This wall of a measuring machine's carriage stands between the upright quill and the cross beam. Datum: quill axis (x, y), beam underside (z). Quill rear face: y = 35. Beam front: y = 93.

- **Beam pads:** 60 mm, at x = ±112, z = 37 and 123; 300 N each.
- **Quill pads:** 40 mm, at x = 0, z = −33 and 213; 270 N each. All pads are 16 mm high, need 3 mm behind and hang on M12×1 studs.
- **Behind, M6:** floor (x = ±100, z = −54 to −19) at x = ±91, z = −45 and −28; roof (x = ±158, z = 192 to 232) at x = ±91 and ±142, z = 213. Dowels, 6 mm: (±48, −36), (±118, 213). At x = 0 the floor's edge is notched 64 mm wide and the roof's 40 mm, for the ends and lock nuts of the quill pads' studs.
- **In front, M6:** two yokes at x = ±71.5, z = −45, −28, 201 and 218.
- **Read head block, in front:** M3 at x = 39, z = 126 and 174.
- **Side covers:** M4 at z = 40.

At the end of travel a leg, its top at z = 0, stands 157 mm from the axis. Air tubes must pass from back to front.

The space decides the thickness. From quill to beam there are 58 mm, and each side needs 19 mm for a pad and its play. That leaves 20 mm, from y = 54 to 74, enough for the M12×1 studs to screw straight into the plate from both sides.

Above z = 2 the plate is 316 mm wide and matches the roof. Below, it narrows to 200 mm like the floor, so it passes the leg at the end of travel. The inner corners have a 10 mm radius.

Floor and roof are screwed from the front and the yokes from behind. All M6 heads are sunk 7 mm; those of the yokes lie under the floor's and the roof's edges. The dowel holes are reamed for a press fit. Two windows of 37 × 174 mm let the air tubes through and save weight.

I mill it from 6061 plate in two set-ups, one per face. That needs no pattern or die at 120 a year and keeps the stud threads square to the faces. The M4 holes in the edges are drilled in a jig.

The model, in CadQuery:

```python
"""Carriage front plate."""

import cadquery as cq

SIDES = (-1, 1)
PRESS = 0.02  # interference of dowels and bearings
COVER_T = 2
QUILL_W, QUILL_D = 85, 70
PAD_H = {40: 16, 60: 16, 80: 20, 100: 24}
PAD_BACKLASH, WALL = 3, 20  # room behind a pad, and the wall that takes its stud
PAD_ROOM = PAD_H[60] + PAD_BACKLASH
FRONT_PLATE_Y = QUILL_D / 2 + PAD_ROOM
SHOULDER_HALF = 160
COVER_BOTTOM = 1
NOSE_BOTTOM = -56
SHOULDER_SCREWS = [(110, 198), (200, 198), (FRONT_PLATE_Y + WALL / 2, 40)]
CARRIAGE_HALF, FLOOR_HALF = SHOULDER_HALF - COVER_T, 100
FLOOR_Z = NOSE_BOTTOM + COVER_T
ROOF_Z = 192
ROOF_T = 40
ROOF_TOP = ROOF_Z + ROOF_T
X_PAD_X = 112
X_PAD_FRONT_Z = (37, 123)
Z_LEVELS = (-33, 213)
YOKE_SCREW_X, YOKE_SCREW_Z = QUILL_W / 2 + PAD_ROOM + WALL / 2, (-12, 5)
FRAME_SCREWS = [(s * x, z) for s in SIDES for x, z in ((91, -45), (91, -28), (91, 213), (142, 213))]
FRAME_DOWELS = [(s * x, z) for s in SIDES for x, z in ((48, -36), (118, 213))]
Z_SCALE_X = 28
Z_HEAD_Z = 150
STUD_D = 12
READ_HEAD = (36, 14, 14)
READ_BLOCK = (60, 8, 16)
READ_BLOCK_SCREWS = [(s * 24, (READ_HEAD[1] + READ_BLOCK[1]) / 2) for s in SIDES]
PITCH = {2: 0.4, 3: 0.5, 4: 0.7, 5: 0.8, 6: 1, 8: 1.25, 10: 1.5, 12: 1.75, 16: 2}
CLEAR = {3: 3.4, 4: 4.5, 5: 5.5, 6: 6.6, 8: 9, 10: 11}
COUNTERBORE = {3: 6.5, 4: 8, 5: 10, 6: 11, 8: 15, 10: 18}


def mirrored(half):
    """An outline from its right half."""
    return [*half, *((-x, y) for x, y in reversed(half))]


def upright_plate(y, windows, size):
    """Front or rear plate: narrow where it passes between the legs."""
    half = [(FLOOR_HALF, FLOOR_Z), (FLOOR_HALF, COVER_BOTTOM + 1), (CARRIAGE_HALF, COVER_BOTTOM + 1), (CARRIAGE_HALF, ROOF_TOP)]
    return (
        cq.Workplane("XZ", origin=(0, y + WALL, 0))
        .polyline(mirrored(half)).close()
        .pushPoints(windows).rect(*size)
        .extrude(WALL)
        .edges("|Y")
        .filter(lambda e: abs(e.Center().x) < CARRIAGE_HALF - 1 and FLOOR_Z + 1 < e.Center().z < ROOF_TOP - 1)
        .fillet(10)
    )


def make_carriage_front_plate():
    front, rear = FRONT_PLATE_Y, FRONT_PLATE_Y + WALL
    wall = upright_plate(front, [(s * (47 + 84) / 2, (6 + 180) / 2) for s in SIDES], (84 - 47, 180 - 6))

    # Pad studs, frame screws and dowels, placed by (x, z) on the front face
    studs = [(s * X_PAD_X, z) for s in SIDES for z in X_PAD_FRONT_Z] + [(0, z) for z in Z_LEVELS]
    wall = (
        wall.copyWorkplane(cq.Workplane("XZ", origin=(0, front, 0)))
        .pushPoints(studs).hole(STUD_D)
        .pushPoints(FRAME_SCREWS).cboreHole(CLEAR[6], COUNTERBORE[6], 7)
        .pushPoints(FRAME_DOWELS).hole(6 - PRESS)
    )

    # Yoke and read head screws, placed by (z, x) on the rear face
    yoke_screws = [(level + z, s * YOKE_SCREW_X) for s in SIDES for level in Z_LEVELS for z in YOKE_SCREW_Z]
    head_screws = [(Z_HEAD_Z + along, Z_SCALE_X + across) for along, across in READ_BLOCK_SCREWS]
    wall = (
        wall.copyWorkplane(cq.Workplane("ZX", origin=(0, rear, 0)))
        .pushPoints(yoke_screws).cboreHole(CLEAR[6], COUNTERBORE[6], 7)
        .pushPoints(head_screws).cboreHole(CLEAR[3], COUNTERBORE[3], 10)
    )

    # Blind tapped holes in the sides, drilled three pitches deeper
    for s in SIDES:
        side = cq.Workplane("YZ", origin=(s * CARRIAGE_HALF, *SHOULDER_SCREWS[2]))
        wall = wall.cut(side.circle(4 / 2).extrude(-s * 10))
        wall = wall.cut(side.circle((4 - PITCH[4]) / 2).extrude(-s * (10 + 3 * PITCH[4])))
    return wall


result = make_carriage_front_plate()
```
